Two cutting arms of a noodle machine swing together through 55°, 150 times a minute, on this shaft, and must stay in phase although only one end is driven. From its middle, bearing units of 20 mm bore sit at ±103 mm, arm hubs 11.8 mm wide at ±165.5 mm, and the drive lever from 144 to 156 mm on one side; hubs and lever take 6 mm keys, and panels stand at ±198 mm. The rod loads the lever with about 600 N in a plane 167 mm from the middle, each arm takes 9.4 N m at a blade radius of 468 mm, drips may reach the ends, and 500 are needed a year.

The bearings fix a plain 20 mm diameter, so drawn 303 bar needs only sawing to 350 mm, chamfering and two milled keyways. It also stands the drips.

Both keyways are cut from the same side, which puts the arms in phase. Each is 28 mm long and centred 158.5 mm out. On the driven side one key therefore serves both lever and hub.

Bending peaks at the bearing: 600 N × 64 mm / 785 mm³ = 49 MPa. The keyways begin further out, where the moment has dropped to about a third.

The far arm's torque twists the shaft by 9.4 N m over 315 mm, about 0.14°. That is roughly 1 mm at the blades, which is small enough to keep one drive for both arms.

The part in OpenSCAD (millimetres):

```openscad
// Rocker shaft.

$fn = 96;

SHAFT_D = 20;
SHAFT_L = 350;
KEY_W = 6;
KEY_L = 28;
KEY_Y = 158.5;
KEY_SINK = 3.5;
KEY_GRIP = 0.02;
CHAMFER = 1;
eps = 0.01;

module shaft_body() {
    r = SHAFT_D / 2;
    h = SHAFT_L / 2;
    rotate_extrude()
        polygon([
            [0, -h],
            [r - CHAMFER, -h],
            [r, -h + CHAMFER],
            [r, h - CHAMFER],
            [r - CHAMFER, h],
            [0, h]
        ]);
}

module slot(length, width) {
    hull()
        for (s = [-1, 1])
            translate([0, s * (length - width) / 2])
                circle(d = width);
}

difference() {
    shaft_body();
    for (z = [-KEY_Y, KEY_Y])
        translate([0, SHAFT_D / 2 + eps, z])
            rotate([90, 0, 0])
                linear_extrude(KEY_SINK + eps)
                    slot(KEY_L, KEY_W - KEY_GRIP);
}
```
